We need the foot that goes under each lower corner of a space probe's eight-sided body. It joins the body to the launch adapter, and later to a display stand.

Measure radii from the craft's roll axis and heights from the lower ring's underside. The ring's corner ends at 692 mm. The ring is 19 mm thick, with 6.6 mm holes at radii 600 and 645. Above them, a post 25.4 mm wide has M6 threads 15 mm deep.

Adapter and stand bear on a plane 20 mm below the ring. Their M10 bolt comes up at radius 675 and reaches 19 mm above that plane. On the stand, a pilot 16 mm across and 4.5 mm high surrounds the bolt.

The craft weighs 2.6 kN and leans on three feet. Let any one foot take all of it, in any direction. Make 24 a year.

The bolt sits outboard of both screws, so the foot is a short lever. With 2.6 kN pulling down at 675, it pivots on its inner end at 588, and the outer M6 sees at most 2.6 x 87 / 57 = 4.0 kN, which an M6 carries.

I mill it from 6061-T6 as a plain block, 108 x 25.4 x 20 mm. It is as wide as the post above it. The two screw heads are sunk 10 mm, so they stay clear of the bearing plane and still have 10 mm of metal under them. M6 x 40 screws then reach 11 mm into the post.

The M10 thread runs right through. Its mouth is opened to 17 mm for 5 mm, which takes the stand's pilot with 0.5 mm to spare all round and leaves 4.2 mm of wall at each side. The bolt still has 14 mm of thread. At half of π x 10 x 14 mm² in shear, 2.6 kN gives about 12 MPa.

The part in CadQuery (millimetres):

```python
"""Launch foot."""

import cadquery as cq

LONGERON_T = 25.4
FOOT_SCREWS = (600, 645)
FOOT_H, FOOT_SINK, FOOT_BOLT_R = 20, 10, 675
CRADLE_PILOT, CRADLE_PILOT_H = 16, 4.5
DOWN = (0, 0, -1)

underside = cq.Workplane(cq.Plane(origin=(0, 0, -FOOT_H), xDir=(1, 0, 0), normal=DOWN))

result = (
    cq.Workplane("XY", origin=(588, 0, -FOOT_H))
    .box(696 - 588, LONGERON_T, FOOT_H, centered=(False, True, False))
    .edges("|Z")
    .fillet(4)
    .copyWorkplane(underside)
    .pushPoints([(r, 0) for r in FOOT_SCREWS])
    .cboreHole(6.6, 11, FOOT_SINK)
    .copyWorkplane(underside)
    .pushPoints([(FOOT_BOLT_R, 0)])
    .cboreHole(10, CRADLE_PILOT + 1, CRADLE_PILOT_H + 0.5)
)
```
